A motor's 14 mm shaft sits in a hub, 18 mm outside, that a slit divides into two jaws. Design the ring that squeezes them. It must hold the motor's 4.5 N m peak with a good reserve and let go when the motor is changed.

From the hub's shoulder at zero, the motor's pilot begins at 12 mm. Around the hub is a 36 mm bore. The key comes in from one side, on a line 5.5 mm from the shoulder and 10.4 mm from the axis. The hub has a recess on that line for an M4 screw, with its floor 8.1 mm from the axis.

Everything turns at up to 6,000 rpm, so the ring should also balance its own cuts and the small keyways of the shaft line. Yearly need: 2,000.

The ring is turned from C45, 32 mm outside and 11 mm wide, and slit 1.5 mm on one side. One M4 × 16 screw of class 12.9 crosses the slit on the key's line.

At 4.5 N m the screw pulls about 5.6 kN. The ring hinges at its back, so each jaw gets 5.6 × (10.4 + 12.5) / 12.5 = 10.3 kN. With a friction of 0.1 that holds 2 × 0.1 × 10.3 kN × 7 mm = 14 N m, less what it takes to close the jaws.

The screw's hole opens into the ring's bore, so the screw lies in the hub's recess and keys the two together. Its head seats 7 mm from the middle plane, where the 7.5 mm pocket stays clear of the bore and the head still turns inside the 36 mm.

Three 3 mm holes on the far side, 12.5 mm from the axis, take out about 21 g mm to balance slit, pocket and keyways.

The part in build123d (millimetres):

```python
"""Clamp ring."""

import math
from build123d import *

EDGE = 0.5
CLEAR = {2.5: 2.9, 3: 3.4, 4: 4.5, 5: 5.5}  # clearance holes
CLAMP_D = 32
CLAMP_BORE = 18
CLAMP_W = 11
CLAMP_SLIT = 1.5
CLAMP_SCREW_X, CLAMP_SEAT, CLAMP_SINK = 10.4, 7, 7.5  # the screw's hole opens into the ring's bore, where it keys ring to hub
BALANCE_HOLE, BALANCE_AT, BALANCE_ANGLES = 3, 12.5, (170, 195, 220)  # against the 21 g mm of slit, screw pocket and keyways


def polar(radius, degrees):
    return radius * math.cos(math.radians(degrees)), radius * math.sin(math.radians(degrees))


def half_section(corners):
    """(radius, z) points of a closed list of corners, each (diameter, z) or (diameter, z, chamfer)."""
    plain = [Vector(c[0] / 2, c[1]) for c in corners]
    points = []
    for k, (corner, p) in enumerate(zip(corners, plain)):
        beside = (plain[k - 1], plain[(k + 1) % len(plain)])
        points += [p + (q - p).normalized() * corner[2] for q in beside] if len(corner) > 2 else [p]
    return [(p.X, p.Y) for p in points]


def turned(corners):
    """The sketch that is revolved about z for a round piece."""
    with BuildSketch(Plane.XZ) as sketch:
        with BuildLine():
            Polyline(*half_section(corners), close=True)
        make_face()
    return sketch.sketch


CLAMP_TURNED = [(CLAMP_BORE, 0, EDGE), (CLAMP_D, 0, EDGE), (CLAMP_D, CLAMP_W, EDGE), (CLAMP_BORE, CLAMP_W, EDGE)]

with BuildPart() as clamp:
    revolve(turned(CLAMP_TURNED), Axis.Z)
    Box(CLAMP_D, CLAMP_SLIT, CLAMP_W, align=(Align.MIN, Align.CENTER, Align.MIN), mode=Mode.SUBTRACT)
    with Locations(Plane((CLAMP_SCREW_X, CLAMP_D / 2, CLAMP_W / 2), z_dir=(0, 1, 0))):
        CounterBoreHole(CLEAR[4] / 2, CLAMP_SINK / 2, CLAMP_D / 2 - CLAMP_SEAT, CLAMP_D / 2)
        Hole(4 / 2)
    with Locations(*[polar(BALANCE_AT, angle) for angle in BALANCE_ANGLES]):
        Hole(BALANCE_HOLE / 2)

result = clamp.part
```
